Lower shell of a toy's hand-held remote, 100,000 a year. Heights are from its underside; x is across and y toward the nose.

- The upper shell meets it at 18.4. The outline there is 48 mm wide at y = -61 and 67 mm at y = 63 before rounding, with corner radii of 22 and 30.4 mm.
- The circuit board lies on this part at 18.4. Four 2.6 mm screws go up through it at (±18.5, 46) and (±19.8, -41).
- Two AA cells lie along y, side by side at a 15.2 mm pitch, axes at height 9.3, centred at y = -19. Contact plates of 0.3 mm stand at their ends, 54.5 mm over their outer faces. The two at the nose end have tabs that are soldered into the board.
- The cell door is flush, 32.2 mm wide and 1.6 mm thick. It hooks in at y = -46, slides 2.1 mm, and has a captive 2.6 x 14 mm screw at y = 13.5 in a 4.6 mm boss.
- An infrared emitter looks out at the nose, above height 12.5.

It will be dropped.

The cells fill most of the depth, so I build the shell round them. Their bay opens downward, with 1.4 mm walls, and its floor ends 0.4 mm below the board. The contact plates slide into grooves moulded at its ends. Slots through the floor let two tabs reach the board directly, which saves wires, and a recess takes the third, folded over.

I choose ABS for its toughness, and 1.8 mm outer walls with 2° of draft come cleanly off the core. The lower edge is rounded at 3.5 mm for the hand.

Four 7.6 mm posts carry the board at the joint. The screws enter from below and bear 2 mm under it, so 8 mm screws reach the upper shell.

The door lies in a 1.6 mm recess. Its screw's pilot sits at the bottom of a long well, wide enough for the door's boss and the loosened screw to slide 2.1 mm together. A 6 mm gap in the nose lets the infrared out.

Three smaller features have grounds of their own:

- Between y = -37 and 0 the door's recess alone would leave only 0.6 mm of plastic between the bay's side walls and the 1.8 mm outer floor, and a drop could tear them there. So the pad that backs the recess toward the nose, 35.2 mm wide and 3.1 mm high, runs on to y = -47, which makes it 1.3 mm.
- The two posts at y = -41 alone would stand 0.1 mm off the outer wall at the joint, and the slit, 2 mm deep, would be too thin for the mould's steel. A web 7 mm wide fills it up to the joint.
- The two cells lie opposite ways, which a plain bay wouldn't show. Its floor has plus and minus signs, sunk 0.3 mm: plus toward the nose at x = 7.6, and away from it at x = -7.6.

The part in FreeCAD (millimetres):

```python
"""Remote back."""

import math
import FreeCAD as App
import Part
from FreeCAD import Vector


def pairs(spots):
    return [(s * u, v) for u, v in spots for s in (1, -1)]


DRAFT = 1.0
PILOT = 2.1
CLEAR = 2.9
BOSS = 5.4
SEAT = 2.0
CELL_PITCH = 15.2
BAY_L = 27.25
DOOR_T = 1.6
DOOR_SLIDE, DOOR_BOSS, DOOR_SCREW_L, DOOR_THREAD_L = 2.1, (4.6, 3.2), 14, 5.5  # a door's screw is waisted: its thread stays behind the boss, whose hole is smaller
PLATE_HALF = 6.2
TAB_W = 2.4
TAB_FLOOR = 1
REMOTE = [(24, -61, 22), (33.5, 63, 31), (-33.5, 63, 31), (-24, -61, 22)]
REMOTE_SPLIT = 18.4
REMOTE_WALL = 1.8
REMOTE_BAY_Y = -19
REMOTE_SCREWS = pairs([(18.5, 46), (19.8, -41)])
REMOTE_DOOR_SCREW = 13.5
PLAN = App.Placement()


def rect(u0, u1, v0, v1, r=0):
    return [(u0, v0, r), (u1, v0, r), (u1, v1, r), (u0, v1, r)]


def outline(points, level, grow=0.0):
    """A closed wire round corners (u, v, radius) at a level, moved outward by grow."""
    spots = [Vector(p[0], p[1], level) for p in points]
    rings = list(zip(spots[-1:] + spots[:-1], spots, spots[1:] + spots[:1]))
    sense = math.copysign(1, sum(a.cross(b).z for a, b, _ in rings))
    corners = []
    for (a, b, c), p in zip(rings, points):
        come, go = (b - a).normalize(), (c - b).normalize()
        turn = math.atan2(come.cross(go).z, come.dot(go))
        out = Vector((come + go).y, -(come + go).x, 0).normalize() * sense
        tip, r, lean = b + out * (grow / math.cos(turn / 2)), p[2] if len(p) > 2 else 0, math.tan(abs(turn) / 2)
        if r:
            convex = math.copysign(1, turn) * sense
            r = max(min(r, 0.49 * min((b - a).Length, (c - b).Length) / lean) + convex * grow, 0.1)
            corners.append((tip - come * (r * lean), tip - out * (convex * r * (1 / math.cos(turn / 2) - 1)), tip + go * (r * lean)))
        else:
            corners.append((tip,))
    edges = []
    for here, there in zip(corners, corners[1:] + corners[:1]):
        if len(here) > 1:
            edges.append(Part.Arc(*here).toShape())
        edges.append(Part.LineSegment(here[-1], there[0]).toShape())
    return Part.Wire(edges)


def slab(plane, points, root, tip, draft=DRAFT, grow=0.0):
    """A rib, pad or pocket: the outline as given at the level tip, wider by its draft toward root."""
    end = outline(points, tip, grow)
    if draft:
        start = outline(points, root, grow + abs(tip - root) * math.tan(math.radians(draft)))
        solid = Part.makeLoft([start, end], True, True)
    else:
        solid = Part.Face(end).extrude(Vector(0, 0, root - tip))
    return solid.transformed(plane.toMatrix())


def peg(plane, at, d, root, tip, draft=DRAFT):
    """A boss or hole: d across at the level tip, wider by its draft toward root."""
    base = plane * App.Placement(Vector(at[0], at[1], root), App.Rotation(Vector(0, 0, 1), 34))
    height = tip - root
    if draft:
        solid = Part.makeCone(d / 2 + height * math.tan(math.radians(draft)), d / 2, height)
    else:
        solid = Part.makeCylinder(d / 2, height)
    return solid.transformed(base.toMatrix())


def bore(plane, at, d, mouth, floor):
    """A cored hole, d across at half its depth, with a lead-in at the level mouth."""
    way, lean = math.copysign(1, floor - mouth), abs(floor - mouth) / 2 * math.tan(math.radians(0.55))
    return turned(plane, at, [(0, mouth - way), (d / 2 + lean + 0.3, mouth - way), (d / 2 + lean + 0.3, mouth), (d / 2 + lean, mouth + way * 0.3), (d / 2 - lean, floor), (0, floor)])


def turned(plane, at, profile, seam=37):
    """The profile (radius, level) revolved about the plane's normal through at."""
    points = [Vector(r, 0, level) for r, level in profile]
    solid = Part.Face(Part.makePolygon(points + points[:1])).revolve(Vector(0, 0, 0), Vector(0, 0, 1), 360)
    centre = plane * App.Placement(Vector(at[0], at[1], 0), App.Rotation(Vector(0, 0, 1), seam))
    return solid.transformed(centre.toMatrix())


def hollow(shell, room, *ribs):
    """Takes the room out of a shell, and leaves its ribs and bosses standing."""
    return shell.cut(room.cut(list(ribs))).removeSplitter()


def bay(cells, grow=0.0):
    """A battery bay's outline round its middle: cells lie along u."""
    return rect(-BAY_L - grow, BAY_L + grow, -cells * CELL_PITCH / 2 - 0.1 - grow, cells * CELL_PITCH / 2 + 0.1 + grow, 1 + grow)


def bay_pocket(plane, cells, depth):
    """The pocket for the cells, from its floor on the plane up to depth, with low dividers and the contacts' slides left standing."""
    dividers = [slab(plane, rect(3 - BAY_L, BAY_L - 3, v - 0.5, v + 0.5), -1, 4.5, 0.6) for v in (CELL_PITCH * (k + 1 - cells / 2) for k in range(cells - 1))]
    slides = []
    for end in (1, -1):
        for k in range(cells + 1):
            if k in (0, cells) or (k + (end > 0) + (cells == 2)) % 2:
                v, gap = CELL_PITCH * (cells / 2 - k), CELL_PITCH / 2 - PLATE_HALF - 0.25
                tee = [(-1, gap), (1.05, gap), (1.05, gap + 1.2), (1.9, gap + 1.2), (1.9, -gap - 1.2), (1.05, -gap - 1.2), (1.05, -gap), (-1, -gap)]
                slides.append(slab(plane, [(end * (BAY_L - u), v + w) for u, w in tee], -1, 6, 0.55))
    return slab(plane, bay(cells), depth, 0, 0.55).cut(dividers).cut(slides)


def tab_slot(plane, end, v):
    return slab(plane, rect(end * (BAY_L - 1.1), end * (BAY_L - 0.01), v - TAB_W / 2 - 0.4, v + TAB_W / 2 + 0.4), 1, -3, 0)


def tab_seat(plane, end, v):
    """A slot, with a recess behind the floor for a folded tab."""
    return tab_slot(plane, end, v).fuse(slab(plane, rect(end * (BAY_L - 3.2), end * (BAY_L - 0.5), v - TAB_W / 2 - 0.6, v + TAB_W / 2 + 0.6), -3, -TAB_FLOOR))


def cell_signs(plane, end, v):
    """Plus and minus, sunk in the bay's floor under a cell whose plus lies at that end."""
    bars = [(end * 17, 2.5, 0.5), (end * 17, 0.5, 2.5), (-end * 17, 0.5, 2.5)]
    return [slab(plane, rect(u - a, u + a, v - b, v + b), 1, -0.3) for u, a, b in bars]


REMOTE_BAY = App.Placement(Vector(0, REMOTE_BAY_Y, 16.6), App.Rotation(Vector(1, 1, 0), 180))  # u is y, v is x
REMOTE_DOOR = App.Placement(Vector(0, REMOTE_DOOR_SCREW, 0), App.Rotation())
DOOR_WELL = DOOR_BOSS[1] + DOOR_THREAD_L + 0.2


def door_post(plane):
    return [slab(plane, rect(-3.8, 3.8, -4.8, 3.8 + DOOR_SLIDE, 3), 0, DOOR_WELL + 1.4), peg(plane, (0, 0), BOSS, DOOR_WELL, DOOR_SCREW_L + 2)]


def door_well(plane):
    """A slot in which the door's boss and the undone screw slide with the door, and the pilot under it."""
    r = DOOR_BOSS[0] / 2 + 0.15
    return slab(plane, rect(-r, r, -r, r + DOOR_SLIDE, 2.3), -1, DOOR_WELL).fuse(bore(plane, (0, 0), PILOT, DOOR_WELL, DOOR_SCREW_L + 0.7))


def remote_form(wall):
    """The back of the remote, or the room in it."""
    form = slab(PLAN, REMOTE, REMOTE_SPLIT + (1 if wall else 0), wall, 2, -wall - abs(wall - REMOTE_SPLIT) * math.tan(math.radians(2)))
    return form.makeFillet(3.5 - wall, [e for e in form.Edges if e.CenterOfMass.z < wall + 0.01])


def remote_catch():
    end = REMOTE_BAY_Y - BAY_L
    return slab(PLAN, rect(-4, 4, end - 2.3, end + 0.1), 25, DOOR_T + 0.1, 0.6)


def remote_rebate():
    return slab(PLAN, rect(-16.3, 16.3, REMOTE_BAY_Y - BAY_L, REMOTE_DOOR_SCREW + 6.8, 1.5), -1, DOOR_T)


def remote_window():
    """The gap in the nose for the infrared emitter."""
    return slab(PLAN, rect(-3, 3, 55, 70), 20, REMOTE_SPLIT - 5.9)


stands = [slab(REMOTE_BAY, bay(2, 1.4), 20, -1.4, 0.55), slab(PLAN, rect(-17.6, 17.6, -47, REMOTE_DOOR_SCREW + 8.2, 2), 0, DOOR_T + 1.5), *door_post(REMOTE_DOOR)]  # the pad backs the whole recess, and ties the bay's sides to the floor
stands += [slab(PLAN, rect(x, math.copysign(25, x), y - 3.5, y + 3.5), 0, REMOTE_SPLIT, 0.6) for x, y in REMOTE_SCREWS[2:]]  # webs that fill the slits between the rear posts and the outer wall

back = remote_form(0)
back = hollow(back, remote_form(REMOTE_WALL), *stands, *[peg(PLAN, at, 7.6, 0, REMOTE_SPLIT, 0.6) for at in REMOTE_SCREWS])
back = back.cut([bay_pocket(REMOTE_BAY, 2, 20), remote_rebate(), remote_catch(), remote_window()]).removeSplitter()
back = back.cut([tab_slot(REMOTE_BAY, 1, s * CELL_PITCH / 2) for s in (1, -1)] + [tab_seat(REMOTE_BAY, -1, 0), door_well(REMOTE_DOOR)]).removeSplitter()
back = back.cut(cell_signs(REMOTE_BAY, 1, CELL_PITCH / 2) + cell_signs(REMOTE_BAY, -1, -CELL_PITCH / 2)).removeSplitter()
back = back.cut([peg(PLAN, at, 5.2, -1, REMOTE_SPLIT - SEAT, 0.55) for at in REMOTE_SCREWS] + [peg(PLAN, at, CLEAR, 10, 20, 0) for at in REMOTE_SCREWS]).removeSplitter()

result = back
Part.show(result)
```
